This part closes the rear of a small robot joint motor, holds the rotor's rear bearing, and carries the brake and circuit board. Take the motor case's rear rim as datum: the case is 68 mm outside with a 55.9 mm bore, and has M3 threads on a 62 mm circle, 25° to each side of 0° and 180°. The winding ends 3.5 mm inside the rim, and its leads come out at 90° and 285°, 25 mm from the axis. The 20 × 32 × 7 bearing starts 2 mm inside the rim and has a 1 mm shim behind it. Behind the part come a 48 mm brake (three M2.5 screws on 42 mm, at 30°, 150° and 270°) and four M3 board spacers on 60 mm, at 45° and every 90°. Gear thrust is about 80 N; 1,500 a year.

The bearing must run true to the case, so seat and spigot are the critical faces. Both are round, which makes this a turned part in 6061 with milled notches.

A spigot 2 mm high and 55.98 mm across presses into the 55.9 mm bore and centres the part without play. It stops 1.5 mm short of the winding. The bearing seat is 32.01 mm, 8 mm deep for bearing and shim. Behind it a 2 mm wall, open to 28 mm, takes the thrust: 80 N over π × 32 × 2 = 201 mm² is 0.4 MPa.

The plate is 8 mm thick. The M3 spacer threads run right through it. The brake's M2.5 threads are 7 mm deep and stay blind, because the spigot adds 2 mm there.

Two notches, 11 mm wide and open to the outside, let the part go on round leads that already stand up. They end 20.5 mm from the axis and leave 4.5 mm of metal round the bearing.

The model, in CadQuery:

```python
"""End bell 17. The motor case's rear rim lies at z = 82, and +z points to the brake."""

import math
import cadquery as cq

EDGE = 0.5
CENTRING_FIT, BELL_PRESS = 0.01, 0.08
SHRINK_FIT = 0.1  # of the stators; about half of it is left when the case is 60 K warmer
PITCH = {2.5: 0.45, 3: 0.5, 4: 0.7, 5: 0.8, 6: 1, 8: 1}  # M8 is a fine thread
CLEAR = {2.5: 2.9, 3: 3.4, 4: 4.5, 5: 5.5, 6: 6.6}
FRONT_WALL, CASE_WALL, BELL, BELL_SPIGOT = 12, 6, 8, 2
BEARING_WIDTH = 7
SHIM = 1
LEAD_NOTCH = 11
BELL_SCREW_ANGLE = 25
POST_ANGLE = 45
BRAKE_SCREW_ANGLE = 30
SENSOR_ANGLE = 285

body = 68  # outside of reducer, motor case and board
plate = 6
gear = 37
motor = 22
journal = 20
brake = 48

stator = body - 2 * CASE_WALL
bearing = journal + 12
seal = journal + 8
spacer_circle = body - 8
z_case = plate + gear
z_motor = z_case + FRONT_WALL + 1.5
z_bell = z_motor + motor + 3.5
z_brake = z_bell + BELL


def polar(radius, angle):
    return radius * math.cos(math.radians(angle)), radius * math.sin(math.radians(angle))


def circle_of(diameter, count, start=0.0):
    return [polar(diameter / 2, start + 360 * k / count) for k in range(count)]


def corners(profile):
    """The points of a profile of (r, z) or (r, z, chamfer)."""
    points = []
    for k, (r, z, *edge) in enumerate(profile):
        for other in (profile[k - 1], profile[(k + 1) % len(profile)]) if edge else ():
            share = edge[0] / math.dist((r, z), other[:2])
            points.append((r + (other[0] - r) * share, z + (other[1] - z) * share))
        points += [] if edge else [(r, z)]
    return points


def turn(profile):
    """Revolves a profile about z."""
    return cq.Workplane("XZ").polyline(corners(profile)).close().revolve(360, (0, 0, 0), (0, 1, 0))


bell_points = [polar((body - CASE_WALL) / 2, middle + side * BELL_SCREW_ANGLE) for middle in (0, 180) for side in (-1, 1)]

low, spigot, seat = z_bell - BELL_SPIGOT, (stator - SHRINK_FIT + BELL_PRESS) / 2, (bearing + CENTRING_FIT) / 2
bell_profile = [
    (seal / 2, low + BEARING_WIDTH + SHIM),
    (seat, low + BEARING_WIDTH + SHIM),
    (seat, low, EDGE),
    (spigot, low, 0.3),
    (spigot, z_bell),
    (body / 2, z_bell, 0.3),
    (body / 2, z_brake, 0.3),
    (seal / 2, z_brake, 0.3),
]

brake_points = circle_of(brake - 6, 3, BRAKE_SCREW_ANGLE)

# Where the leads of phases and thermistor leave the winding.
lead_radius = stator / 2 - 3

bell = turn(bell_profile).copyWorkplane(cq.Workplane("XY", origin=(0, 0, z_brake)))

notch_length = 2 * (body / 2 - lead_radius - 1) + LEAD_NOTCH
for angle in (90, SENSOR_ANGLE):
    bell = bell.pushPoints([polar(body / 2, angle)]).slot2D(notch_length, LEAD_NOTCH, angle).cutThruAll()

# case screws
bell = bell.pushPoints(bell_points).hole(CLEAR[3])

# spacers
bell = bell.pushPoints(circle_of(spacer_circle, 4, POST_ANGLE)).hole(3)

# brake screws
d, depth = 2.5, 7
drill = d - PITCH[d]
drilled = depth + 3 * PITCH[d]
screw_hole = turn([
    (0, 0),
    (d / 2, 0),
    (d / 2, -depth),
    (drill / 2, -depth),
    (drill / 2, -drilled),
    (0, -drilled - 0.3 * drill),
])
for x, y in brake_points:
    bell = bell.cut(screw_hole.translate((x, y, z_brake)))

result = bell
```
